- Carries the geared motor that turns a spindle through a pair of spur gears. The gears' centre distance must stay fixed.
- Datum: the motor's axis. The spindle's axis is 144 mm above it.
- Reducer, on the rear face: 115 mm square, with a 110 mm pilot 12 mm long and four M8 threads on a 130 mm circle, at 45 degrees.
- Four 25 mm steel pillars with M8 threads in their ends meet the front face, 90 mm to each side and 50 mm above and below the axis.
- Two hoses and a lead, up to 7 mm thick, pass through on the spindle's axis.
- Two M12 by 1 sensors look forward, 70 mm to each side of the spindle's axis.
- Load: 1.5 kN between the teeth, and 11 kg of drive.
- 60 a year.

Everything that fixes the gears' distance should be cut in one holding. The reducer's 110 mm bore and four seats for the pillars do that. Each seat is 25.04 mm across and 4 mm deep, so a pillar can shift by only 0.04 mm. Plain screw holes would let the plate move by the play around each M8 screw.

I use 19.05 mm 6061-T6. It takes the whole 12 mm pilot and gives the sensors a long thread. At 220 by 250 mm a solid plate weighs 2.8 kg, against about 8 kg in steel, and it hangs on the pillars together with the drive.

The blank is plasma-cut and milled all round, then bored and drilled in a jig. Its outline reaches 75 mm below the motor's axis and 175 mm above it. A 40 mm hole on the spindle's axis passes the hoses and lead. The bore has a small lead-in at the rear, where the pilot enters.

The part in CadQuery (millimetres):

```python
"""Gear plate, lying on its rear face. The motor's axis is the Z axis, which points forward; +Y is up once it is fitted."""

import math
import cadquery as cq

T19 = 19.05
LEAD_IN = 0.5
CLEAR = {3: 3.4, 4: 4.5, 5: 5.5, 6: 6.6, 8: 9, 10: 11, 12: 13.5, 16: 17.5, 20: 22}  # ISO 273
SENSOR_THREAD = (12, 1)


def grid(xs, ys):
    return [(x, y) for x in xs for y in ys]


def pair(spacing, middle=0):
    return (middle - spacing / 2, middle + spacing / 2)


def polar(radius, angle):
    return (radius * math.cos(math.radians(angle)), radius * math.sin(math.radians(angle)))


def ring(diameter, count, start=45):
    return [polar(diameter / 2, start + 360 * k / count) for k in range(count)]


REDUCER_PILOT = 110
REDUCER_SCREWS = ring(130, 4)
MODULE = 3
PINION_TEETH = 32
WHEEL_TEETH = 64
AXIS_Z = 1620
TURN_MOTOR_Z = AXIS_Z - MODULE * (PINION_TEETH + WHEEL_TEETH) / 2
WHEEL_FLAG = 70
PILLARS = grid(pair(180), pair(100))
PILLAR_SEAT_D = 25.04
PILLAR_SEAT = 4
GEAR_PLATE, GEAR_PLATE_UP = (220, 250), 50


rise = AXIS_Z - TURN_MOTOR_Z
plate = (
    cq.Workplane("XY")
    .moveTo(0, GEAR_PLATE_UP)
    .rect(*GEAR_PLATE)
    .extrude(T19)
    .edges("|Z")
    .fillet(20)
    .faces(">Z")
    .workplane(origin=(0, 0, 0))
    .hole(REDUCER_PILOT)
)

# A chamfer at the mouth of a seat.
plate = (
    plate.faces("<Z")
    .edges("%CIRCLE")
    .edges(cq.selectors.RadiusNthSelector(-1))
    .chamfer(LEAD_IN)
)

# A thread is drawn at its major diameter.
plate = (
    plate.faces(">Z")
    .workplane(origin=(0, 0, 0))
    .pushPoints([(0, rise)])
    .hole(40)
    .pushPoints(REDUCER_SCREWS)
    .hole(CLEAR[8])
    .pushPoints(PILLARS)
    .cboreHole(CLEAR[8], PILLAR_SEAT_D, PILLAR_SEAT)
    .pushPoints(grid(pair(2 * WHEEL_FLAG), (rise,)))
    .hole(SENSOR_THREAD[0])
)

result = plate
```
